Design the hub that joins a driven wheel to its shaft on an outdoor robot; two go on each machine, 40 a year. Measured outward from the tyre's middle plane, the 17 mm shaft has its shoulder at −25 mm and its nut's washer at +29 mm, with a key 5 × 5 × 25 mm centred on that plane and its top 10.5 mm from the axis, while the wheel's disc has its inner face at +14 mm, a centre bore of 46.1 mm and five 9 mm holes on a 92 mm circle for M8 bolts put in from outside. The shaft gives up to 35 N·m, the wheel carries about 225 N plus knocks, and everything gets wet.

The nut must clamp the hub solidly, so it runs the full 54 mm from shaft shoulder to washer. A 46 mm barrel centres the wheel and leaves 12 mm of metal over the keyway. The wheel seats on a flange 110 mm across and 11 mm thick, which gives its M8 threads 11 mm of hold in aluminium. They are tapped through.

The key is the stressed spot. At 35 N·m it pushes with about 3.8 kN on a flank some 2.4 mm high and 20 mm long. That is 79 MPa, well within 6061-T6, so steel isn't needed.

All the round faces are turned. The keyway is broached right through the bore, 5 mm wide and 0.3 mm clear over the key, and the bolt circle is tapped on the mill. 6061 stands rain without paint.

The part in OpenSCAD (millimetres):

```openscad
// Rear hub.

$fn = 192;

RIM_DISC = [62, 14, 22];  // radius, back, face
HUB_D = 46;
HUB_Z = [-25, 29];
WHEEL_BEARING = [17, 35, 10];  // this hub holds no bearing: only the 17 is used, as its bore for the shaft
WHEEL_CIRCLE = 92;
eps = 0.3;

function polar(radius, count, start = 0) =
    [for (k = [0 : count - 1]) let (a = start + 360 * k / count) radius * [cos(a), sin(a)]];

KEY = [5, 25, 5.5];  // DIN 6885 A 5 x 5 x 25, and its floor from the axis
WHEEL_SPOTS = polar(WHEEL_CIRCLE / 2, 5, 18);
HUB_THREAD = 8;
FLANGE_R = 55;
FLANGE_T = 11;

r = HUB_D / 2;
bore = WHEEL_BEARING[0] / 2;
face = RIM_DISC[1];

REAR_HUB_PROFILE = [
    [r, HUB_Z[0]],
    [r, face - FLANGE_T],
    [FLANGE_R, face - FLANGE_T],
    [FLANGE_R, face],
    [r, face],
    [r, HUB_Z[1] - 1],
    [r - 0.5, HUB_Z[1]],
    [bore, HUB_Z[1]],
    [bore, HUB_Z[0] + 0.5],
    [bore + 0.5, HUB_Z[0]]
];
KEYWAY_TOP = KEY[2] + KEY[0] + 0.3;

module keyway() {
    translate([0, -KEY[0] / 2, HUB_Z[0] - eps])
        cube([KEYWAY_TOP, KEY[0], HUB_Z[1] - HUB_Z[0] + 2 * eps]);
}

module hub_holes() {
    for (spot = WHEEL_SPOTS)
        translate([spot[0], spot[1], face - FLANGE_T - eps])
            cylinder(d = HUB_THREAD, h = FLANGE_T + 2 * eps);
}

module rear_hub() {
    difference() {
        rotate_extrude() polygon(REAR_HUB_PROFILE);
        keyway();
        hub_holes();
    }
}

rear_hub();
```
